- Eight per carrier hold the front bumper's backing strip and the two side skirt bars below the floor plate: 960 a year.
- Datum: the floor plate's underside for heights, the bar's inner face for depth.
- Floor plate: 6 mm steel with one M6 thread for each piece, 27 mm inboard of the bar.
- Bars: steel, either 40 mm high and centred 80 mm below the plate, or 30 mm high and centred 81 mm below. The piece backs the bar's inner face.
- Load: 500 N inward at 80 mm below the plate, which one piece may have to take alone.
- Room: 55 mm inboard, where casters swing; nothing lower than 100 mm below the plate.
- Surroundings: wet-mopped factory floors.

An inward knock levers the piece about its single screw, so the weakest section is at the screw hole. Flat bar of 30 × 6 mm, bent to an L, leaves (30 − 6.6) × 6² / 6 = 140 mm³ there. The knock brings 500 × 80 = 40 N m, or 285 MPa. S235 would yield; S355 holds.

The upper leg is 50 mm long. It presses on the plate 23 mm beyond the screw, which puts about 1.7 kN in the M6. The lower leg reaches 94 mm down, past the middle of either bar, for welding.

Cut bar needs no blank or profile, only one bend, with a 14 mm inside radius. The 6.6 mm hole is drilled afterwards in a jig that locates on the outer face, so that face sits where the bar needs it. The same L serves all eight places.

CAD program (build123d, mm):

```python
"""Bumper hanger."""

from build123d import *

SKIRT_Z = 30
HANGER_W = 30
HANGER_T = 6
HANGER_R = 14
HANGER_LEG = 50
HANGER_HOLE = 27
REAR_BAR_Z = 20
CHASSIS_Z = 130
CLEAR = {3: 3.4, 4: 4.5, 5: 5.5, 6: 6.6, 8: 9}
HANGER_LINE, REAR_HANGER_LINE = ([(-HANGER_LEG, -HANGER_T / 2), (-HANGER_T / 2, -HANGER_T / 2), (-HANGER_T / 2, tip - CHASSIS_Z)] for tip in (SKIRT_Z + 6, REAR_BAR_Z + 4))


def bent_section(line, t, radius=None):
    """Sheet of thickness t along a middle line, upright in XZ; the inside radius is t unless given."""
    with BuildSketch(Plane.XZ) as section:
        with BuildLine():
            FilletPolyline(*line, radius=(radius or t) + t / 2)
        trace(line_width=t)
    return section.sketch


with BuildPart() as hanger:
    extrude(bent_section(HANGER_LINE, HANGER_T, HANGER_R), amount=HANGER_W / 2, both=True)
    with Locations((-HANGER_HOLE, 0)):
        Hole(CLEAR[6] / 2, 2 * HANGER_T)

result = hanger.part
```
